We need a housing, 3,000 a year, that encloses a servo motor's encoder and carries its two connectors, indoors at IP40. It stands on the motor's 85 mm square rear face (corners R5.5), over a raised deck 2 mm high, a 79 mm round with four flats 76.7 mm apart. That face has M4 threads on a 74 mm square and M3 threads at (37, −29) and (−37, 29) mm from the axis, seen from behind with x to the right and y up. Both connectors sit on top, 30.5 mm apart: flanges 28.6 mm square, screw holes on a 23 mm square, rear shells up to 22.2 mm across. Wiring inside reaches 30 mm behind the face and 35 mm up, down and sideways from the axis. A flat cover with a foam seal 1.5 mm thick closes the rear, and the housing must stay in place with that cover off. It may be up to 45 mm long.

The wiring, which reaches 30 mm back, and the connector flanges set the length. At 28.6 mm each, side by side, the flanges fit on a top 35 mm long with a few millimetres to spare at both ends. In line they would need over 57 mm.

The body is a die-cast A380 frame, open at both ends, so a plain two-part die forms it. At the connectors the wall is a little over 4 mm thick, which gives their M2.5 screws a useful thread. The 22.5 mm openings lie across the die's pull and are milled.

Four corner bosses carry the M4 screws that clamp cover and housing together. Two of them are doubled for M3 screws sunk 11 mm below the rear rim, and these hold the housing while the cover is off. All six ways are cored from both ends and are narrowest in the middle.

The front opening slips over the deck with about 0.1 mm a side. At the rear, a rebate 1 mm deep takes the foam, so the cover seats on metal.

CAD program (CadQuery, mm):

```python
"""Feedback housing. z runs to the rear from the motor's rear face, and y is up.
MS_Z and CAN_Z are counted from the motor's front mounting face instead."""

import math
import cadquery as cq

LEAD_IN, EDGE_BREAK = 0.5, 0.3
STOCK = 0.5
SKIN_DRAFT = 0.5
M3_CLEAR = 3.4
M25 = 2.5
HOUSING_L = 55
BODY = 85
BODY_R = 5.5
BELL_L = 22
EAR_SQUARE = 74
CAN_Z = HOUSING_L + BELL_L
CAN_L = 35
CAN_WALL, CAN_CORE_DRAFT, CAN_BLEND = 4, 1.5, 2
PORT_BOSS_D, PORT_MOUTH, PORT_WAIST = 9.5, 5.9, 4.6  # the cover screws' cored ways
CAN_SCREW_OFF = 8
CAN_WAY_MOUTH = 4.7
CAN_SINK_D = 6
CAN_SINK = 11
REBATE, REBATE_DEPTH = 1, 1  # the cover seats on the rim and squeezes its foam by a third
MS_Z, MS_APART = 95.2, 30.5
MS_HOLES = 23
PANEL_HOLE = 22.5  # passes the largest rear shell of this size, 22.2


def square_of(side):
    return [(x * side / 2, y * side / 2) for x, y in ((1, 1), (-1, 1), (-1, -1), (1, -1))]


CAN_SCREWS = [(side * EAR_SQUARE / 2, side * (CAN_SCREW_OFF - EAR_SQUARE / 2)) for side in (1, -1)]
LEAN = math.radians(SKIN_DRAFT)
ROOF = cq.Plane(
    origin=(0, BODY / 2, -STOCK), xDir=(1, 0, 0), normal=(0, math.cos(LEAN), math.sin(LEAN))
)  # the feedback housing's top, which leans by its draft
MS_SEATS = [(side * MS_APART / 2, CAN_Z - MS_Z - STOCK) for side in (1, -1)]


def can_room(wider=0):
    """The inside of the feedback housing, between four screw bosses, two of them double."""
    side = BODY - 2 * (CAN_WALL - wider)
    return (
        cq.Sketch()
        .rect(side, side)
        .push(square_of(EAR_SQUARE)[::2])
        .circle(PORT_BOSS_D / 2 - wider, mode="s")
        .reset()
        .push(square_of(EAR_SQUARE)[1::2])
        .slot(2 * CAN_SCREW_OFF, PORT_BOSS_D - 2 * wider, 90, mode="s")
        .reset()
        .clean()
        .vertices(">X or <X or >Y or <Y")
        .fillet(CAN_BLEND + wider)
        .reset()
    )


def screw_way(mouth, waist):
    """Cored from both ends of the feedback housing."""
    return (
        cq.Workplane("XZ")
        .polyline([
            (0, -STOCK),
            (mouth / 2, -STOCK),
            (waist / 2, CAN_L / 2),
            (mouth / 2, CAN_L + STOCK),
            (0, CAN_L + STOCK),
        ])
        .close()
        .revolve(360, (0, 0), (0, 1))
    )


def can_casting():
    """The feedback housing as it leaves the die."""
    end = CAN_L + STOCK
    port, way = screw_way(PORT_MOUTH, PORT_WAIST), screw_way(CAN_WAY_MOUTH, M3_CLEAR)
    outline = cq.Sketch().rect(BODY, BODY).vertices().fillet(BODY_R).reset()
    base = cq.Workplane("XY", origin=(0, 0, -STOCK))
    casting = base.placeSketch(outline).extrude(end + STOCK, taper=SKIN_DRAFT)
    room = (
        cq.Workplane("XY", origin=(0, 0, -STOCK))
        .placeSketch(can_room())
        .extrude(end + STOCK, taper=CAN_CORE_DRAFT)
    )
    casting = casting.cut(room)
    for x, y in square_of(EAR_SQUARE):
        casting = casting.cut(port.translate((x, y, 0)))
    for x, y in CAN_SCREWS:
        casting = casting.cut(way.translate((x, y, 0)))
    return casting


can = can_casting().intersect(
    cq.Workplane("XY").box(2 * BODY, 2 * BODY, CAN_L, centered=(True, True, False))
)
can = can.faces("<Z").wires().sort(lambda w: w.Length())[-2].edges().chamfer(LEAD_IN)
can = can.faces("<Z").wires().sort(lambda w: w.Length())[-1].edges().chamfer(EDGE_BREAK)  # the seam to the motor's rear face

rebate = (
    cq.Workplane("XY", origin=(0, 0, CAN_L - REBATE_DEPTH))
    .placeSketch(can_room(REBATE))
    .extrude(REBATE_DEPTH)
)
sinks = (
    cq.Workplane("XY", origin=(0, 0, CAN_L))
    .pushPoints(CAN_SCREWS)
    .circle(CAN_SINK_D / 2)
    .extrude(-CAN_SINK)
)
panel_holes = (
    cq.Workplane(ROOF)
    .pushPoints(MS_SEATS)
    .circle(PANEL_HOLE / 2)
    .pushPoints([(x + dx, y + dy) for x, y in MS_SEATS for dx, dy in square_of(MS_HOLES)])
    .circle(M25 / 2)
    .extrude(1.5 * CAN_WALL, both=True)
)

result = can.cut(rebate).cut(sinks).cut(panel_holes)
```
